To hold 250 mm pipe, a welder's clamp halves are lined with half rings, two to a clamp and eight to a machine, so 3,200 are needed a year. About the pipe's axis, each lies in a 280 mm half bore with a central groove 12 mm wide and 2.7 mm deep, inside a clamp ring 40 mm wide, and holds either the pipe, up to 0.6% oversize, or the next smaller ring, which is 250 mm outside with a tongue 11.8 × 2.5 mm. An M6 socket screw at the middle of the arc runs outward through all the rings to a thread in the clamp, with its head in whichever ring is innermost; the clamp must be able to close 4 mm beyond nominal size, and a stall can push 14 kN along the pipe into one half, in mud and rain.

Upper and lower halves get the same half ring, which makes one casting of 3,200 a year. That pays for a gravity die in A356; the ends are then milled and the round faces turned.

The ring is 38 mm wide and 15 mm thick. An 11.8 × 2.5 mm tongue outside takes the thrust. Counting only the 1.3 mm that reaches below the teeth of the bore around it, 14,000/(1.3·430) = 25 N/mm². A 12 × 2.7 mm groove inside takes the next ring.

Eight grooves, 1.2 mm deep at 3 mm pitch, leave narrow crests that bite the pipe. The bore flares to 252.3 mm at the ends, so an oversize pipe of 251.5 mm drops in.

Each end stops 4 mm short of the axis. A pair stands 8 mm apart on nominal pipe and 4 mm apart when fully closed, so the ends never meet.

An 11 mm counterbore, 6.5 mm deep, sinks the M6 head clear of the pipe.

CAD program (FreeCAD, mm):

```python
"""Insert 250."""

from math import radians, sin, tan

import FreeCAD as App
import Part
from FreeCAD import Vector

SIDES = (-1, 1)  # front, rear
EDGE = 0.5
CLEAR = {6: 6.6, 8: 9, 10: 11, 12: 13}
BORE_D = 315  # ISO 4427 pipe
MOUTH_W, MOUTH_ANGLE, MOUTH_FROM = 1.015, 10, 160  # seats from this size up flare to so many bores, so that a pipe 0.6% over its size drops in
EAR_W = 46
NIP = 4  # closing reserve: the upper seat's axis lies this far under its split face, so that the halves stand apart on any pipe
INSERT_BORES = (280, 250, 225, 200, 180, 160, 140, 125, 110, 90, 75)
INSERT_SEATS = dict(zip(INSERT_BORES, (BORE_D, *INSERT_BORES)))  # each lies in the next larger bore
INSERT_W, INSERT_SHORT = 38, NIP  # the ends of each half are milled this far short of its axis, and never meet
TOOTH_H, TOOTH_PITCH = 1.2, 3  # only the teeth's crests bite the pipe or bear the next insert
VEE_W, VEE_ROOT, VEE_FROM, VEE_COUNT = 2.4, 1, 7.8, 4  # the grooves between them, on each side of the bore
VEES = sorted(side * (VEE_FROM + k * TOOTH_PITCH) for side in SIDES for k in range(VEE_COUNT))
KEY_W, KEY_H, GROOVE_W, GROOVE_DEPTH = 11.8, 2.5, 12, 2.7  # tongue and groove
NEST_SCREW_D, NEST_SINK_D, NEST_SINK_DEPTH = 6, 11, 6.5  # one ISO 4762 screw passes through a whole nest, sunk in the innermost insert
NEST_HEADS = {bore: bore / 2 + NEST_SINK_DEPTH for bore in INSERT_BORES}  # radius under the head


def half_turned(points):
    """Revolve a closed profile of radius and height about z, through the +y side."""
    corners = [Vector(x, 0, z) for x, z in points]
    face = Part.Face(Part.makePolygon(corners + corners[:1]))
    return face.revolve(Vector(0, 0, 0), Vector(0, 0, 1), 180)


def mouth(bore):
    """The flats that flare a half bore on the +y side toward the split."""
    height = bore / 2 * sin(radians(MOUTH_ANGLE))
    base = MOUTH_W * bore / 2
    top = base - height * tan(radians(MOUTH_ANGLE))
    corners = [Vector(x, y, -EAR_W) for x, y in ((-base, 0), (base, 0), (top, height), (-top, height), (-base, 0))]
    return Part.Face(Part.makePolygon(corners)).extrude(Vector(0, 0, 2 * EAR_W))


def vee(r, z):
    return [(r, z - VEE_W / 2), (r + TOOTH_H, z - VEE_ROOT / 2), (r + TOOTH_H, z + VEE_ROOT / 2), (r, z + VEE_W / 2)]


bore = 250

r, seat = bore / 2, INSERT_SEATS[bore]
outside, end = seat / 2, INSERT_W / 2

groove = [(r, -GROOVE_W / 2), (r + GROOVE_DEPTH, -GROOVE_W / 2), (r + GROOVE_DEPTH, GROOVE_W / 2), (r, GROOVE_W / 2)]
front_vees = [point for z in VEES if z < 0 for point in vee(r, z)]
rear_vees = [point for z in VEES if z > 0 for point in vee(r, z)]
inner = [(r + EDGE, -end), (r, -end + EDGE), *front_vees, *groove, *rear_vees, (r, end - EDGE), (r + EDGE, end)]
outer = [
    (outside - EDGE, end),
    (outside, end - EDGE),
    (outside, KEY_W / 2),
    (outside + KEY_H, KEY_W / 2),
    (outside + KEY_H, -KEY_W / 2),
    (outside, -KEY_W / 2),
    (outside, -end + EDGE),
    (outside - EDGE, -end),
]
half = half_turned(inner + outer)

half = half.cut(Part.makeBox(2 * seat, INSERT_SHORT + 1, 2 * INSERT_W, Vector(-seat, -1, -INSERT_W)))
if bore >= MOUTH_FROM:
    half = half.cut(mouth(bore))

half = half.cut(Part.makeCylinder(NEST_SINK_D / 2, r, Vector(0, NEST_HEADS[bore], 0), Vector(0, -1, 0)))
half = half.cut(Part.makeCylinder(CLEAR[NEST_SCREW_D] / 2, seat, Vector(0, 0, 0), Vector(0, 1, 0)))

result = half.removeSplitter()
Part.show(result)
```
